Upper half of a small coil-over strut on a toy rover. A plunger slides in it, and a spring round both pushes them apart.

All distances run down the strut from the upper pivot, at ride height.

- Pivot: 2 mm pin with 5 mm free between faces, which reach up to 2.3 mm down the strut from its axis; the strut tilts up to 12° from square to it.
- Plunger: 3.6 mm rod with its tip at 11.4 mm and a 6.4 mm shoulder at 27.2 mm. It moves 6.2 mm in and 0.6 mm out.
- A cross pin, 1.5 mm thick and 6 mm long, is fixed in the rod at 14.4 mm and must stop the outward stroke. The shoulder stops the inward one.
- Spring: 8.4 mm outside, 6.8 mm inside, upper end at 5.2 mm.
- Load when the rover is carried by a wheel: 30 N, push or pull.
- No oil; dry sand. 120,000 a year.

The sleeve has to guide the rod, seat the spring and catch the cross pin, all inside a 6.8 mm spring. I mould it in ABS, parted along its axis, with a side core for the bore.

The tube is 6.4 mm outside, so the spring slides over it and the 6 mm pin stays within it. The bore starts at 3.85 mm and widens toward the mouth for draft. The tube ends at 21 mm, where the shoulder lands after 6.2 mm.

Two windows, 1.8 mm wide, run from 7.15 to 15.75 mm. Their lower ends stop the pin after 0.6 mm; their upper ends leave 0.3 mm, so the shoulder always lands first. At 30 N the pin bears on about 1 mm of wall at each side, some 10 MPa.

A 9 mm collar seats the spring at 5.2 mm. The eye is barrel-shaped and flared by 20° to rock.

The part in build123d (millimetres):

```python
"""Strut sleeve."""

import math
from build123d import *

PLAY = 0.3  # end float of moulded pieces
PIN_D = 2
EYE_R, EYE_W, EYE_FLARE = 3.2, 4, 20
SLEEVE_D = 6.4
SLEEVE_BORE = 3.85
SLEEVE_END = 21
ROD_TIP = 11.4
COLLAR_D = 9
TOP_SEAT = 5.2
ROD_PIN = ROD_TIP + 3  # a stop pin across the plunger runs in the sleeve's windows, inside the spring
STRUT_DROOP, STRUT_BUMP = 0.6, 6.2  # stroke out and in, from ride height
STOP_PIN_D = 1.5
CUT, KEEP = Mode.SUBTRACT, Mode.INTERSECT
SKETCH_ON = {"x": (Plane.YZ, 1), "y": (Plane.XZ, -1), "z": (Plane.XY, 1)}


def slope(degrees):
    return math.tan(math.radians(degrees))


def start_plane(along, start, end):
    """The sketch plane at start on an axis, and the plane there that looks toward end."""
    plane, way = SKETCH_ON[along]
    base = plane.offset(way * start)
    return base, Plane(base.origin, x_dir=base.x_dir, z_dir=base.z_dir * math.copysign(1, way * (end - start)))


def outline(corners, plane=Plane.XY):
    """A closed sketch through corners (u, v) or (u, v, radius)."""
    with BuildSketch(plane) as sketch:
        Polygon(*[c[:2] for c in corners], align=None)
        for u, v, r in (c for c in corners if len(c) > 2 and c[2]):
            fillet(sketch.vertices().sort_by_distance((u, v, 0))[0], r)
    return sketch.sketch


def prism(corners, start, end, along="z", taper=0, mode=Mode.ADD):
    """An outline extruded along an axis; taper narrows it toward its end."""
    base, ahead = start_plane(along, start, end)
    with BuildPart() as feature:
        extrude(outline(corners, base), abs(end - start), dir=ahead.z_dir)
        if taper:
            draft([f for f in feature.faces() if abs(f.normal_at().dot(ahead.z_dir)) < 0.5], ahead, taper)
    add(feature.part, mode=mode)


def pad(us, vs, start, end, along="z", taper=0, r=0, mode=Mode.ADD):
    """A rectangle that spans us and vs, extruded along an axis."""
    prism([(us[0], vs[0], r), (us[1], vs[0], r), (us[1], vs[1], r), (us[0], vs[1], r)], start, end, along, taper, mode)


def turned(profile, axis=Axis.Z, mode=Mode.ADD):
    """A revolve of (radius, z) about Z, or of (x, radius) about X."""
    with BuildPart() as feature:
        revolve(outline(profile, Plane.XZ), axis)
    add(feature.part, mode=mode)


def eye(place):
    """A barrel-shaped eye about the z of place, its bore flared both ways so that it rocks on its pin."""
    throat = (PIN_D + 0.2) / 2
    with BuildPart() as ball:
        Sphere(EYE_R)
        Box(3 * EYE_R, 3 * EYE_R, EYE_W, mode=KEEP)
    with BuildPart() as bore:
        turned([(0, -EYE_R), (throat + EYE_R * slope(EYE_FLARE), -EYE_R), (throat, 0), (throat + EYE_R * slope(EYE_FLARE), EYE_R), (0, EYE_R)])
    add(place * ball.part)
    add(place * bore.part, mode=CUT)


SLEEVE_FLOOR = ROD_TIP - STRUT_BUMP - 0.3
SLEEVE_WINDOW = (ROD_PIN - STOP_PIN_D / 2 - STRUT_BUMP - PLAY, ROD_PIN + STOP_PIN_D / 2 + STRUT_DROOP)

r, bore, slot = SLEEVE_D / 2, SLEEVE_BORE / 2, (STOP_PIN_D + PLAY) / 2
with BuildPart() as sleeve:
    turned([(0, 1), (1.8, 1), (1.8, 3.4), (COLLAR_D / 2, 3.9), (COLLAR_D / 2, TOP_SEAT - 0.05), (r, TOP_SEAT), (r, SLEEVE_END - 0.3), (r - 0.3, SLEEVE_END), (bore + 0.45, SLEEVE_END),
            (bore + 0.15, SLEEVE_END - 0.5), (bore, SLEEVE_FLOOR), (0, SLEEVE_FLOOR)])
    eye(Rot(90, 0, 0))
    pad((-slot, slot), SLEEVE_WINDOW, -r, r, "y", r=STOP_PIN_D / 2, mode=CUT)  # windows for the stop pin

result = sleeve.part
```
